When a circuit board is clamped for placing, its long edges are pushed up against a fixed stop on top of each conveyor rail. This is that stop; 480 a year.

Datum: the middle of the rail's top face, at the middle of the station. The rail is 10 mm wide and has M3 threads on its centre line at 65 and 195 mm to either side. A strap 40 mm long lies under each screw head. Boards are up to 350 mm long and run beside the rail's inner face. Only 5 mm of their edge is free of parts.

A blade 320 mm long and 1.5 mm thick pushes from below with 135 N. It stands between 3.2 and 4.7 mm from the rail's inner face. Placing nozzles pass above, so keep the stop low. Boards rub along it, and solder paste gets wiped off it.

The stop has to reach over the whole blade, so that the board is squeezed between them and not bent. It therefore overhangs the rail by 4.7 mm, which still keeps inside the free 5 mm. With the rail's 10 mm, the strip is 14.7 mm wide. At 430 mm long it covers the longest board with 40 mm to spare at each end.

I choose 304 stainless sheet, 1.5 mm thick, laser cut and left bare. There is no coating to rub off onto boards, and wiping does not harm it. A flat strip needs no bending or machining.

Four 3.4 mm holes match the rail. Between two straps 90 mm of the strip is free. A full-length board loads it with 135 / 320 = 0.42 N/mm, and it bows by about 0.1 mm there. The corners are rounded by 1 mm.

The part in build123d (millimetres):

```python
"""Clamp lip."""

from build123d import *

RIGHT = (1, 0, 0)
REAR = (0, 1, 0)
UP = (0, 0, 1)
LOW = (Align.CENTER, Align.CENTER, Align.MIN)
CLEAR = {2: 2.4, 2.5: 2.9, 3: 3.4, 4: 4.5, 5: 5.5, 6: 6.6, 8: 9, 10: 11}  # ISO 273 medium holes
RAIL_WEB = 10
LEDGE = 3.2
LIP_L = 430
LIP_T = 1.5
LIP_SCREWS = (-195, -65, 65, 195)
BLADE_T = 1.5
LIP_OVER = LEDGE + BLADE_T  # the lip reaches over the blade, so that the board is pinched and not bent


def at(point, way=UP, x=None):
    """A place whose z axis points along way."""
    return Plane(point, x_dir=x or (REAR if abs(way[0]) > 0.9 else RIGHT), z_dir=way).location


def rounds(points, way, d, length, mode=Mode.ADD):
    with Locations(*[at(p, way) for p in points]):
        Cylinder(d / 2, length, align=LOW, mode=mode)


def holes(points, way, d, depth):
    rounds(points, way, d, depth, Mode.SUBTRACT)


def windows(points, way, w, h, r, depth, mode=Mode.SUBTRACT):
    """Pockets with round corners; w lies along x, or along y in a side wall."""
    with BuildSketch() as outline:
        SlotOverall(max(w, h), min(w, h), rotation=90 * (h > w)) if 2 * r >= min(w, h) else RectangleRounded(w, h, r)
    extrude([at(p, way) * outline.face() for p in points], amount=depth, dir=way, mode=mode)


with BuildPart() as lip:
    windows([(0, LIP_OVER / 2, 0)], UP, LIP_L, RAIL_WEB + LIP_OVER, 1, LIP_T, Mode.ADD)
    holes([(x, 0, 0) for x in LIP_SCREWS], UP, CLEAR[3], LIP_T)

result = lip.part
```
